At each end of a busway duct, the side walls must be carried on to an upright face that meets the joint's side plate. From that face, the 1.5 mm wall ends 20 mm back and has two holes for M6 bolts 52 mm back, 38 mm above and below mid-height. The piece lies against the wall's inner face, where the duct is 97 mm high; from 1.2 mm inside that face, both covers slope into the duct at 15°. A live conductor runs parallel 10.5 mm inside the same face, reaching 25 mm above and below mid-height; 8 mm of air must remain. The side plate needs a bearing at least 15 mm wide outward of the wall's inner face, and the room there ends at 22 mm. Loads are those of handling and of fitting the joint. The run is indoors, and 8,000 pieces are used each year.

The air gap sets the thickness: 10.5 less 8 leaves 2.5 mm for the leg. I take 2 mm sheet, which keeps 8.5 mm of air and is stiff enough for a flange that sticks out past the wall.

It is a plain angle with one bend. The 70 mm leg overlaps the wall by 50, and two 6.6 mm holes take the M6 bolts. The flange is 20.5 wide over the bend, so it reaches 18.5 mm outward of the wall's inner face. At 95 mm high, the angle clears the covers by 0.8 mm or more above and below. Its outer corners are rounded by 1 mm.

At 8,000 a year a progressive die, which pierces, notches, bends and parts, narrowly beats laser and brake. The material is galvanised DX51D, tumbled and powder-coated with the bolt seats masked.

The model, in build123d:

```python
"""End angle. Carries the wall on to the joint. Flange face on x = 0, inner face of the leg on y = 0."""

from build123d import *

SHEET = 1.5
BEND_R = 1.5
CORNER_R = 1  # on the corners that a hand meets
M6_CLEAR = 6.6
SIDE_BOLT_Z = 38  # under and over the middle
ANGLE_BOLT_X = 168
ANGLE_X = 220  # the face that meets the joint's side plate
ANGLE_SHEET = 2
ANGLE_BEND_R = 2
ANGLE_FLANGE = 20.5
ANGLE_HEIGHT = 95
ANGLE_LEG = 70


def folded(plane, corners, thickness=SHEET, radius=BEND_R):
    """Section of a bent strip, from the corners of its middle line."""
    with BuildSketch(plane) as section:
        with BuildLine():
            FilletPolyline(*corners, radius=radius + thickness / 2)
        trace(line_width=thickness)
    return section.sketch


def angle_line():
    """Middle line of the end angle's section."""
    half = ANGLE_SHEET / 2
    return [(-ANGLE_LEG, half), (-half, half), (-half, ANGLE_FLANGE)]


with BuildPart() as angle:
    extrude(folded(Plane.XY, angle_line(), ANGLE_SHEET, ANGLE_BEND_R), amount=ANGLE_HEIGHT / 2, both=True)
    fillet(angle.edges().filter_by(Axis.X).group_by(Axis.Y)[-1], CORNER_R)
    with BuildSketch(Plane.XZ):
        with Locations((ANGLE_BOLT_X - ANGLE_X, 0)):
            with GridLocations(0, 2 * SIDE_BOLT_Z, 1, 2):
                Circle(M6_CLEAR / 2)
    extrude(amount=-ANGLE_SHEET, mode=Mode.SUBTRACT)

result = angle.part
```
